An ironing board has a wire iron rest that slides in and out under its heel on two straight tails of 5 mm chromed wire. Each tail runs through two clips on the underside of the plywood panel. We need that clip: four per board, 400,000 a year, as cheap as possible.

The wire's axis lies 3.1 mm below the wood. The tails are sprung outward, and rub on the clip's outer wall so that the rest stays where it is put. The wire's end is bent inward and must stop against the clip's end face when the rest is pulled out.

At worst, the iron's whole weight at the tray's outer end falls on one tail and pulls a clip away from the wood with 50 N. Fixings are 3.9 mm pan-head screws, 7.4 mm across the head. It sits near steam and damp cloth.

At 400,000 a year a progressive die pays, so the clip is a small bridge of 1 mm steel strip, zinc plated.

The opening is 5.6 mm wide and 5.9 mm high. The wire slides with over half a millimetre to spare, while its outward spring keeps it on one wall. The strip is 14 mm long along the wire and its end face is flat and square, which gives the bent wire end its stop.

Screws go through 4.3 mm holes, 10 mm either side of the middle. The 50 N pull puts 25 N on each: 25 N × 6.7 mm to the bridge wall, over a section of 14 × 1² / 6 = 2.3 mm³, is 72 MPa, which soft strip takes. The same spacing leaves 2.5 mm between screw head and wall, and keeps the holes over two thicknesses from the bends.

The part in FreeCAD (millimetres):

```python
"""Rest clip, drawn upside down: the wood is at z = 0, the bridge rises from it, and the wire runs along y."""

import FreeCAD as App
import Part
from FreeCAD import Vector

SCREW_HOLE = 4.3
STRAP_FOOT, STRAP_CORNER = 7, 2  # metal beyond a screw
STRAP_BEND = 0.7  # inside radius at the feet, in thicknesses
REST_CLIP = (5.6, 5.9, 1, 14, 1.6, [(-10, 0), (10, 0)])

width, height, t, length, crown, screws = REST_CLIP
end = screws[-1][0] + STRAP_FOOT
inner, outer = width / 2, width / 2 + t

profile = [
    (-end, 0), (-inner, 0), (-inner, height), (inner, height), (inner, 0), (end, 0),
    (end, t), (outer, t), (outer, height + t), (-outer, height + t), (-outer, t), (-end, t),
]
points = [Vector(x, -length / 2, z) for x, z in profile]
bridge = Part.Face(Part.makePolygon(points + points[:1])).extrude(Vector(0, length, 0))

for level, radius in ((0, (STRAP_BEND + 1) * t), (t, STRAP_BEND * t), (height, crown), (height + t, crown + t)):
    # only the edges along y have their middle at y = 0
    bends = [
        e for e in bridge.Edges
        if abs(e.CenterOfMass.y) < 1e-4
        and abs(e.CenterOfMass.z - level) < 1e-4
        and abs(e.CenterOfMass.x) < end - 1
    ]
    bridge = bridge.makeFillet(radius, bends)

# upright edges at the ends of the feet
corners = [
    e for e in bridge.Edges
    if abs(abs(e.CenterOfMass.x) - end) < 1e-4 and abs(e.CenterOfMass.z - t / 2) < 1e-4
]
bridge = bridge.makeFillet(STRAP_CORNER, corners)

for x, y in screws:
    bridge = bridge.cut(Part.makeCylinder(SCREW_HOLE / 2, t, Vector(x, y, 0)))

result = bridge
Part.show(result)
```
